Open tube ends on a folding chair need closing: 25 mm outside, 21 mm bore, cut square. On four of the six ends in each chair a 6 mm rivet crosses the tube with its centre 17 mm from the cut, and on the other two, which point upward, a cloth hood rests on the closure and is pulled down onto it. It has to stay in through rain, sand and rough packing, and go in by hand pressure or a light tap, 300,000 times a year.

One plug serves all six ends, so the rivet limits its length: the rivet's near side is 14 mm from the cut, and the shank stops at 12.

Twelve ribs do the holding. They measure 22.2 mm across in a 21 mm bore, while the shank between them is only 20.2 mm, so the soft rubber has somewhere to go as it is pressed in. The ribs taper at the tip to start the plug.

The head is 2 mm thick and flush with the 25 mm tube, which covers the cut edge without a lip to catch. Its 1.2 mm rounded rim gives the cloth hood a smooth seat.

It is moulded in black TPE. The shank is hollow, with a wall of about 2 mm, to avoid a thick core that would sink, and the shank, the bore and the flanks of the ribs have 1 degree of draft along the pull. The crests of the ribs have none for the 9.6 mm next to the head, so that they grip evenly; the rubber is soft enough to come out of the mould there.

CAD program (FreeCAD, mm):

```python
"""Tube plug."""

from math import radians, tan
import FreeCAD as App
import Part
from FreeCAD import Vector

TUBE_D = 25
WALL = 2  # of the tube, which leaves a 21 mm bore
DRAFT = 1
PLUG_HEAD = 2
PLUG_EDGE_R = 1.2
PLUG_L = 12  # stops short of the pivot rivet
PLUG_GRIP = 1.2  # of its ribs in the tube
PLUG_WALL = 2
PLUG_RIBS = 12
PLUG_RIB_W = 3
PLUG_RIB_H = 1
LEAD_IN = 0.6
TUBE_R = TUBE_D / 2

origin = Vector(0, 0, 0)
axis = Vector(0, 0, 1)
toe = Vector(0, 0, -PLUG_L)
draft = PLUG_L * tan(radians(DRAFT))

crest = TUBE_R - WALL + PLUG_GRIP / 2  # grips the bore of 25 mm tube
shank = crest - PLUG_RIB_H
lead = 4 * LEAD_IN
envelope = Part.makeCone(shank, crest, lead, toe).fuse(
    Part.makeCylinder(crest, PLUG_L - lead, Vector(0, 0, lead - PLUG_L))
)
# Turned half a pitch, so that its seam falls between two ribs
envelope = envelope.rotated(origin, axis, 180 / PLUG_RIBS)

bore = shank - PLUG_WALL
hollow = Part.makeCone(bore, bore - draft, PLUG_L, toe)

head = Part.makeCylinder(TUBE_R, PLUG_HEAD)
rim = [e for e in head.Edges if e.BoundBox.ZMin > PLUG_HEAD / 2]
head = head.makeFillet(PLUG_EDGE_R, rim)

x = crest - 2 * PLUG_RIB_H
y = PLUG_RIB_W / 2
profile = Part.makePolygon([
    Vector(x, draft - y, -PLUG_L),
    Vector(x, y - draft, -PLUG_L),
    Vector(x, y, 0),
    Vector(x, -y, 0),
    Vector(x, draft - y, -PLUG_L),
])
rib = Part.Face(profile).extrude(Vector(4 * PLUG_RIB_H, 0, 0))
ribs = [rib.rotated(origin, axis, i * 360 / PLUG_RIBS) for i in range(PLUG_RIBS)]

plug = (
    Part.makeCone(shank - draft, shank, PLUG_L, toe)
    .multiFuse(ribs)
    .common(envelope)
    .cut(hollow)
    .fuse(head)
    .removeSplitter()
)

result = plug
Part.show(result)
```
